- The joint between a swinging guide arm and a reciprocating mower knife.
- Datum: the knife section's back face. A hardened stud, 10 mm across and 7 mm high, stands on it.
- The arm has a 14 mm hole. Some arms are 3 mm thick and some 5 mm, and one part should suit both.
- The arm passes over the knife's back bar, whose rivet heads reach 9 mm above the datum. The bar's edge is 16 mm from the stud's centre.
- The arm presses the knife with about 145 N along the stud, and swings 9° each way about it, 17 times a second.
- Sap, grit and water; no regular greasing.
- 100 a year.

This joint rubs all day against hardened steel, with dirt and little grease, so the bush should be the part that wears. Phosphor bronze does that without seizing, and it turns easily from bar.

The body is 20 mm across and 10 mm high. The height carries the arm 1 mm clear of the rivet heads, and the radius leaves 6 mm to the back bar. Its lower face takes the hold-down force: 145 N on about 200 mm² is 0.7 MPa.

The bore is 10.2 mm, so the stud turns freely. Above the body a 14.07 mm neck presses into the arm's 14 mm hole. It is 5 mm long, flush in the thick arms and 2 mm proud in the thin ones, which saves a second part.

The model, in CadQuery:

```python
"""Tip bush."""

import cadquery as cq

EDGE = 0.5  # chamfer round the body's lower rim
PRESS = 0.07
CARRIER_D = 10
LOW_ARM_T = 5
TIP_BUSH_D, TIP_BUSH_H = 20, 10

bush = (
    cq.Workplane("XY")
    .circle(TIP_BUSH_D / 2)
    .extrude(TIP_BUSH_H)
    .faces("<Z")
    .edges()
    .chamfer(EDGE)
    .faces(">Z")
    .workplane()
    .circle((CARRIER_D + 4 + PRESS) / 2)
    .extrude(LOW_ARM_T)
    .faces(">Z")
    .edges()
    .chamfer(0.3)
    .faces(">Z")
    .workplane()
    .hole(CARRIER_D + 0.2)
)

result = bush
```
